A robot arm shows its state in red, green or blue at the rounded tip of its upper arm, and this is the window that the light comes through. It sits in a recess 62 mm wide and 7 mm high, open to the outside. Take the tip's centre and the recess's floor as datum: the arm's skin has a radius of 56 mm at the top of the recess and leans outward by 3° toward the floor. Twelve small LEDs shine outward from a board's edge at 48 mm radius, about 3 mm above the floor. A cover with a foam seal presses on the top. People may knock it, splashes reach it (IP54), and single LEDs shouldn't show. 1,000 are needed a year.

The light should look like one band, though the LEDs are only about 5 mm behind the window. Opal polycarbonate scatters it and takes knocks. I make the wall thick for a moulding, 4 mm at the floor and 3.4 at the top, to give the light more to scatter in.

The outside follows the arm's skin but stands about 0.5 mm proud, so that a small error in the casting doesn't leave the lens sunk behind an edge. At the floor it is 61.6 mm wide in the 62 mm recess. A polycarbonate moulding of this width varies by about ±0.1 mm, so at 61.9 mm, with only 0.05 mm at each end, some lenses would jam. The 61.6 mm width leaves 0.2 mm for the adhesive at each end. As the ends lean, that line widens to about 0.3 mm at the top. It is the full 7 mm high, so the foam bears on lens and arm at one level.

Both curved faces and both ends lean in toward the top, the ends by 1°. The whole shape can then lie in one half of the mould, and the seating face stays flat.

CAD program (CadQuery, mm):

```python
"""Lamp lens."""

import math
import cadquery as cq

ARM_HALF = (69, 58, 56)
LAMP_ARC, LAMP_HEIGHT, LAMP_DEPTH = 68, 7, 4


def turned(profile):
    """A profile of (diameter, z) turned about z."""
    # drawn on the -x side, which keeps the seam away from the lens
    points = [(-d / 2, z) for d, z in profile]
    return cq.Workplane("XZ").polyline(points).close().revolve(360, (0, 0), (0, 1))


def lamp_window():
    """The recess in the rim at the upper arm's tip: where it starts in x from the tip's centre, and its width."""
    half = math.radians(LAMP_ARC / 2)
    return ARM_HALF[2] * math.cos(half) - 12, 2 * round(ARM_HALF[2] * math.sin(half))


start, width = lamp_window()
outer = 2 * ARM_HALF[2] + 1

window = (
    cq.Workplane("XY")
    .center(start + 20, 0)
    .rect(40, width - 0.4)  # 0.2 for the adhesive at each end
    .extrude(LAMP_HEIGHT, taper=1)
)
lens = turned(
    [
        (outer + 0.7, 0),
        (outer, LAMP_HEIGHT),
        (outer - 2 * LAMP_DEPTH + 1.2, LAMP_HEIGHT),
        (outer - 2 * LAMP_DEPTH + 0.7, 0),
    ]
).intersect(window)

result = lens
```
